- Upper part of a floor robot's removable water tank; at least 250 ml.
- Measure from the robot's upright axis and from the shelf that the tank stands on.
- Outside: it continues the robot's round side wall, radius 174.6 at the shelf, leaning in 0.6°, with a bead up to 23.6.
- Front: a step in the robot, 72.6 behind the axis.
- Above: a lid of radius 164.5, underside at 21, ribs down to 19. A finger must get under its rear edge.
- Below: a separate flat floor, from 0 to 2.2, its edge 1.2 inside the tank's outside. A ridge 0.3 high runs round its top, 1.7 inside the tank's outside, to melt in welding. The joint must be watertight for life.
- Filler: 100 right of and 102 behind the axis, for a soft plug 16.7 across and 4.3 long.
- Lifted out full, and leant on through the lid.

The space is a shallow segment of a circle, so the shell fills it: front wall 73.2 behind the axis, roof at 19, walls 2.2 mm. Inside that gives 215 cm² × 1.46 cm, about 310 ml before the finger's recess is taken off.

It is moulded in ABS, open at the bottom, which lets the core out and leaves one joint. There a 1 mm skirt surrounds the floor and locates it, and a 1.2 mm ledge inside takes an ultrasonic weld all the way round. As the floor's ridge melts, the shell sinks the last 0.3 mm onto the floor. A weld needs no seal that could age.

Three ribs, 1.3 mm thick, run from the roof down to the floor, so the wide roof is propped when someone leans on the lid.

The rim steps up round the lid and carries the side wall's bead. At the rear a recess 40 mm wide lets a finger under the lid's edge. The roof, at 19, lies only 2 mm under the lid, which would let in a fingernail but not a finger. So the recess goes down to 8, reaches 14 mm in under the lid and is open to the rear through the rim, with 2.2 mm walls round it. That gives 13 mm under the lid's edge and 11 under its ribs. With its walls the recess takes 4.4 × 2.4 × 1.1 cm, 12 ml, from the room inside, and still leaves about 300 ml. At the filler the roof is thickened to 4.3 mm round a 16 mm hole, so the plug seals along nearly its whole length.

The model, in CadQuery:

```python
"""Tank shell, drawn in its place in the robot: z = 0 is the ground and the shelf's top is at z = 57; +x is right, +y forward."""

from math import radians, sqrt, tan
import cadquery as cq

DRAFT = 0.6
LEAN = tan(radians(DRAFT))
PLATE = 3
WALL = 2
BODY_R = 175
FLOOR_Z = 18
SHELF_Z = 55
DECK_Z = 73
TOP_Z = 81
SHELF_TOP = SHELF_Z + WALL
DECK_TOP = DECK_Z + PLATE
LEDGE_TOP = 77.8
RIM_Z = 80.6
LID_R = 164.5
TANK_Y = -73
FILLER_AT = (100, -102)
TANK_T = 2.2
TANK_SKIRT = 1
DIRECTOR = 0.3
GRIP_Z = SHELF_TOP + 8


def skin_r(z):
    """Radius of the side wall, which leans in by the draft."""
    return BODY_R - (z - FLOOR_Z) * LEAN


def tank_shape(t):
    """The tank's outside (t = 0) or its room (t = TANK_T)."""
    foot, outer = SHELF_TOP + 0.3, skin_r(RIM_Z - 1)
    if t:
        rim = [(skin_r(LEDGE_TOP - t) - t, LEDGE_TOP - t)]
    else:
        rim = [(outer - 4, LEDGE_TOP), (outer - 2.3, RIM_Z), (outer - 1, RIM_Z), (outer, RIM_Z - 1)]
    ring = (
        cq.Workplane("XZ")
        .polyline([
            (0, foot),
            (0, DECK_TOP - t),
            (LID_R - 0.4 + t, DECK_TOP - t),
            (LID_R + 0.7 + t, LEDGE_TOP - t),
            *rim,
            (skin_r(foot) - t, foot),
        ])
        .close()
        .revolve(360, (0, 0, 0), (0, 1, 0))
    )
    front = TANK_Y - 0.2 - t
    rear_part = (
        cq.Workplane("XY", origin=(0, (front - 200) / 2, foot))
        .rect(400, front + 200)
        .extrude(TOP_Z - foot, taper=DRAFT)
    )
    # lets a finger under the lid's rear edge; open to the rear
    grip = (
        cq.Workplane("YX", origin=(0, (-350 + t) / 2, TOP_Z))
        .rect(50 + t, 40 + 2 * t)
        .extrude(TOP_Z - GRIP_Z + t, taper=DRAFT)
    )
    return ring.intersect(rear_part).cut(grip)


# the ledge that the floor is welded to, inside a skirt that locates it
floor_r = skin_r(SHELF_TOP) - TANK_SKIRT
floor_y = TANK_Y - 0.2 - TANK_SKIRT
floor_x = sqrt(floor_r**2 - floor_y**2)
ledge = (
    cq.Workplane("XY", origin=(0, 0, SHELF_TOP))
    .moveTo(-floor_x, floor_y)
    .threePointArc((0, -floor_r), (floor_x, floor_y))
    .close()
    .extrude(TANK_T + DIRECTOR)
)

# ribs and filler boss hang from the underside of the tank's top
ceiling = DECK_TOP - TANK_T
ribs = (
    cq.Workplane("YX", origin=(0, 0, ceiling))
    .pushPoints([(-120, 0), (-112, 48), (-112, -48)])
    .rect(44, 1.3)
    .extrude(ceiling - (SHELF_TOP + TANK_T + DIRECTOR), taper=DRAFT)
)
boss = (
    cq.Workplane("XY", origin=(*FILLER_AT, DECK_TOP - 4.3))
    .circle(19.6 / 2)
    .extrude(4.3 - TANK_T)
)
filler = cq.Workplane("XY", origin=(*FILLER_AT, DECK_TOP - 5)).circle(16 / 2).extrude(5)

result = (
    tank_shape(0)
    .cut(tank_shape(TANK_T))
    .cut(ledge)
    .union(ribs)
    .union(boss)
    .cut(filler)
)
```
